Two members tie the side walls of a 10 kg mobile robot together and carry its sliding mechanism. Design one that serves in both places; the year's need is two.

Measure from mid-length and from the flat top seat.
- The side walls are 236 mm apart. At each one sits an aluminium block, 25.9 mm wide and 12 mm thick, its top 3 mm below the seat. An M4 thread crosses the block 112 mm from the middle and 21 mm below the seat, open on both sides.
- The sliding mechanism's foot lies on the seat. Two M4 screws hold it, 17 mm to one side of the middle and 6 mm either side of the centreline. Their nuts need a 7 mm socket from below.
- A floor pan lies 42 mm below the seat, and a motor 22 mm from the centreline.
- Crash load: 500 N down at the middle.
- Keep it light.

The blocks want to sit inside something with its top closed and its underside open for the socket. That is a channel with its flanges down. I saw it from 6063-T6 to 236 mm and drill it; two pieces justify nothing more.

The section is 32 wide, 40 high and 3 thick. Inside it is 26 mm wide, so the 25.9 mm blocks slide in and their screws pull the flanges onto them. It stays 2 mm above the pan and 6 mm from the motor.

With 500 N at the middle, the moment is 500 x 236 / 4 = 29.5 N m. At a section through a web bore that gives about 16 MPa, so there is metal to spare. Eight 14 mm bores in the web take out some 10 g. I leave one bore out of the row where the foot's two screws pass, so that their nuts bear on solid web.

The model, in build123d:

```python
"""Cross channel, drawn upside down: x runs along it from mid-length, and z from the seat toward the flanges' open edges."""

from build123d import *

M4_CLEAR = 4.3
BORE_PITCH = 24
BORE = 14
CHANNEL_W, CHANNEL_H, CHANNEL_WALL = 48, 12, 3
PLATE = 3
POD = 56
HALF_WIDTH = 180
BAY = HALF_WIDTH - POD - 2 * PLATE
CROSS_W = 32
CROSS_H = 40
CROSS_TOP = 52
BLOCK_T = 12
BLOCK_Z = 31
SPINE_SCREW_Y = -17
SPINE_SCREW_PAIR = (-6, 6)  # a 7 mm socket fits on each nut inside the cross channel
CUT = Mode.SUBTRACT
STANDING = (Align.CENTER, Align.CENTER, Align.MIN)


def cylinders(d, z0, z1, points=((0, 0),), mode=Mode.ADD, plane=Plane.XY):
    with Locations(*(plane.location * Pos(x, y, z0) for x, y in points)):
        Cylinder(d / 2, z1 - z0, align=STANDING, mode=mode)


def holes(d, z0, z1, points=((0, 0),), plane=Plane.XY):
    cylinders(d, z0, z1, points, CUT, plane)


def block(x0, x1, y0, y1, z0, z1, mode=Mode.ADD):
    with Locations((x0, y0, z0)):
        Box(x1 - x0, y1 - y0, z1 - z0, align=Align.MIN, mode=mode)


def channel_stock(x0, x1, width=CHANNEL_W, height=CHANNEL_H):
    block(x0, x1, -width / 2, width / 2, 0, height)
    block(x0, x1, CHANNEL_WALL - width / 2, width / 2 - CHANNEL_WALL, CHANNEL_WALL, height, CUT)


CROSS_WEB_HOLES = [(SPINE_SCREW_Y, y) for y in SPINE_SCREW_PAIR]
CROSS_BORES = [(x, 0) for x in range(-96, 97, BORE_PITCH) if abs(x - SPINE_SCREW_Y) > 10]
CROSS_FLANGE_HOLES = [(side * (BAY - BLOCK_T / 2), CROSS_TOP - BLOCK_Z) for side in (-1, 1)]

with BuildPart() as part:
    channel_stock(-BAY, BAY, CROSS_W, CROSS_H)
    holes(BORE, 0, CHANNEL_WALL, CROSS_BORES)
    holes(M4_CLEAR, 0, CHANNEL_WALL, CROSS_WEB_HOLES)
    holes(M4_CLEAR, -CROSS_W, CROSS_W, CROSS_FLANGE_HOLES, Plane.XZ)

result = part.part
```
